A toy's reduction gearbox needs one rotating piece that takes power from the motor's worm and passes it to a gear further forward. Distances are from the worm's axis plane, forward positive.

- Worm: acetal, single start, right-hand, module 0.5, pitch diameter 6 mm. Its axis is 9 mm from this piece's axle. Ratio 24:1.
- Driven gear: acetal, 30 teeth, module 0.5, profile shift -0.4, centres 10 mm apart, at 15.4 to 17.6 mm. Ratio 3:1.
- A 12.7 mm cup on that gear turns alongside, from 12.1 to 15.4 mm.
- Fixed steel axle, 2 mm. Case bosses stand at -1.35 and 17.75 mm.
- Torque up to 12 N mm, at about 420 rpm, both ways, in silicone grease.
- Quiet running.
- 50,000 a year.

Both mating gears are acetal, so this one is PA6, since unlike plastics wear each other less. The loads are small: 12 / 6 = 2 N at the wheel and 12 / 2.5, or about 5 N, at the pinion.

Moulding wheel, hub and pinion together avoids a joint. The wheel has 24 teeth and is 2.4 mm wide. True helical teeth would have to be screwed out of the mould. Here each flank follows the worm's helix on one side of the middle and runs straight on the other, so the mould parts at the middle and draws straight.

The 10-tooth pinion is 3 mm wide and covers the driven gear with some to spare. The hub is 6.6 mm across at the pinion and passes the cup, which leaves it about 3.6 mm of radius.

The long bore is 2.1 mm, opening to 2.3 mm at both mouths. At 18.8 mm long, the piece has 0.3 mm of end play in all.

CAD program (CadQuery, mm):

```python
"""Worm wheel."""

from math import acos, cos, degrees, hypot, pi, radians, sin, tan
import cadquery as cq

DRAFT = 1
LEAN = tan(radians(DRAFT))


def polar(radius, angle):
    return radius * cos(radians(angle)), radius * sin(radians(angle))


FINE = 0.5
PINION_TEETH = 10
WORM_WHEEL_TEETH = 24
PRESSURE_ANGLE, SHIFT, PINION_ADDENDUM, DEDENDUM = 20, 0.4, 0.95, 1.25
PINION_THINNING, WORM_WHEEL_THINNING = 0.05, 0.08  # backlash, in modules
PINION_ROOT = 0.3
GEAR_BORE = 2.1
WORM_R = 3
WORM_PITCH = pi * FINE
GEAR_FRONT = 17.6
WORM_WHEEL_WIDTH, WHEEL_HUB_R, WHEEL_PINION_WIDTH = 2.4, 3.3, 3
WHEEL_MOUTH_D, WHEEL_MOUTH = 2.3, 1.7  # between its two mouths the worm wheel's bore is straight


def turned(profile):
    """A body of revolution from (radius, height) points."""
    return cq.Workplane("XZ").polyline(profile).close().revolve(360, (0, 0, 0), (0, 1, 0))


def root_radius(module, teeth, shift):
    return module * teeth / 2 - module * (DEDENDUM - shift)


def tooth(module, teeth, shift, thinning, addendum):
    """One involute flank, from its foot to the tip, as (radius, half the tooth's angle); thinning and addendum in modules."""
    pitch, angle = module * teeth / 2, radians(PRESSURE_ANGLE)
    base, root, tip = pitch * cos(angle), root_radius(module, teeth, shift), pitch + module * (addendum + shift)
    involute = lambda a: tan(a) - a
    half = lambda r: degrees((pi / 2 + 2 * shift * tan(angle) - thinning) / teeth + involute(angle) - involute(acos(min(base / r, 1))))
    start = max(base, root)
    radii = [start + (tip - start) * (k / 4) ** 1.5 for k in range(5)]
    return [(r, half(r)) for r in radii]


def toothed(height, module, teeth, shift, thinning, addendum):
    """A gear's outline at z = height, with a tooth along +x."""
    flank = tooth(module, teeth, shift, thinning, addendum)
    root, tip, foot = root_radius(module, teeth, shift), flank[-1][0], flank[0][1]
    step = 360 / teeth
    outline = cq.Workplane("XY", origin=(0, 0, height)).moveTo(*polar(root, -foot))
    for k in range(teeth):
        middle = k * step
        lower = [polar(r, middle - half) for r, half in flank]
        upper = [polar(r, middle + half) for r, half in reversed(flank)]
        outline = (
            outline.lineTo(*lower[0])
            .spline(lower)
            .threePointArc(polar(tip, middle), upper[0])
            .spline(upper)
            .lineTo(*polar(root, middle + foot))
            .threePointArc(polar(root, middle + step / 2), polar(root, middle + step - foot))
        )
    return outline.close()


def wheel_bore(mouth):
    """Half of the worm wheel's long bore, from its middle to the mouth at z = mouth."""
    middle = (GEAR_FRONT - WORM_WHEEL_WIDTH / 2) / 2
    way = 1 if mouth > middle else -1
    land = mouth - way * WHEEL_MOUTH
    return turned([(0, middle), (GEAR_BORE / 2, middle), (GEAR_BORE / 2, land), (WHEEL_MOUTH_D / 2, mouth), (0, mouth)])


def make_worm_wheel():
    """Helical wheel, hub and pinion; z = 0 is the middle of the wheel."""
    offset = WORM_WHEEL_WIDTH / 2 * WORM_PITCH / (2 * pi * WORM_R)
    twist = degrees(offset / (FINE * WORM_WHEEL_TEETH))

    # Each flank follows the helix on one side of the middle and runs straight on the other, so that it draws
    sections = [
        toothed(way * WORM_WHEEL_WIDTH / 2, FINE, WORM_WHEEL_TEETH, 0, WORM_WHEEL_THINNING + abs(way) * offset / FINE, 1)
        .rotate((0, 0, 0), (0, 0, 1), way * twist)
        .val()
        for way in (-1, 0, 1)
    ]
    wheel = cq.Workplane(obj=cq.Solid.makeLoft(sections, True))

    bottom, top = WORM_WHEEL_WIDTH / 2, GEAR_FRONT - WHEEL_PINION_WIDTH
    hub = turned([(0, bottom), (WHEEL_HUB_R + (top - bottom) * LEAN, bottom), (WHEEL_HUB_R, top), (0, top)])

    root = root_radius(FINE, PINION_TEETH, SHIFT)
    pinion = (
        toothed(top, FINE, PINION_TEETH, SHIFT, PINION_THINNING, PINION_ADDENDUM)
        .extrude(WHEEL_PINION_WIDTH)
        .edges("|Z")
        .filter(lambda e: hypot(e.Center().x, e.Center().y) < root + 0.01)
        .fillet(FINE * PINION_ROOT)
    )

    return (
        wheel.union(hub)
        .union(pinion)
        .cut(wheel_bore(-WORM_WHEEL_WIDTH / 2))
        .cut(wheel_bore(GEAR_FRONT))
    )


result = make_worm_wheel()
```
